Battery packs for a racing drone differ in length, yet none may rattle in its bay. This part fills the gap between the pack's upper end and a flat plate above it.

- Gap: 7 mm for the usual pack, from 5 to 9 mm over all packs.
- The usual pack weighs 150 g and must stay on its seat under a load of 8 g toward the nose; the shortest need only be touched with some pressure.
- Pack end: 38 x 33 mm, flat, not to be dented.
- Plate: 38 x 33 mm, centred on the pack, with a notch for live leads 16 mm wide and 7 mm deep in the middle of one long edge. Keep out of the notch.
- It stays on the plate when the pack is drawn out.
- 200 a year.

Holding 150 g at 8 g takes 0.15 x 8 x 9.81 = 12 N. Soft microcellular polyurethane foam gives about 30 kPa when squeezed by 30%, so some 400 mm² is the least area. The pad is 28 x 18 mm with 3 mm corners, 496 mm², and presses with 15 N. Order the foam by that pressure: common upholstery foam gives about 4 kPa, and the same pad would press with only 2 N.

Free thickness is 10 mm. It squeezes by 3 mm on the usual pack, by 1 mm on the shortest and by half on the longest, so every pack is touched. A thin hard rubber could not span that 4 mm range.

Centred on the plate, the 18 mm width ends 0.5 mm short of the notch. The foam comes as self-adhesive sheet, so the pad stays up when the pack leaves, and it is laser-cut, which needs no die for a few hundred pieces.

CAD program (CadQuery, mm):

```python
"""Battery pad. Soft microcellular polyurethane foam, about 30 kPa when squeezed by 3 mm: it holds the usual pack on its seat with 15 N."""

import cadquery as cq

BATTERY_CORNER = 3
PAD = (28, 18)
PAD_THICKNESS = 10

pad = (
    cq.Workplane("XY")
    .rect(*PAD)
    .extrude(PAD_THICKNESS)
    .edges("|Z")
    .fillet(BATTERY_CORNER)
)

result = pad
```
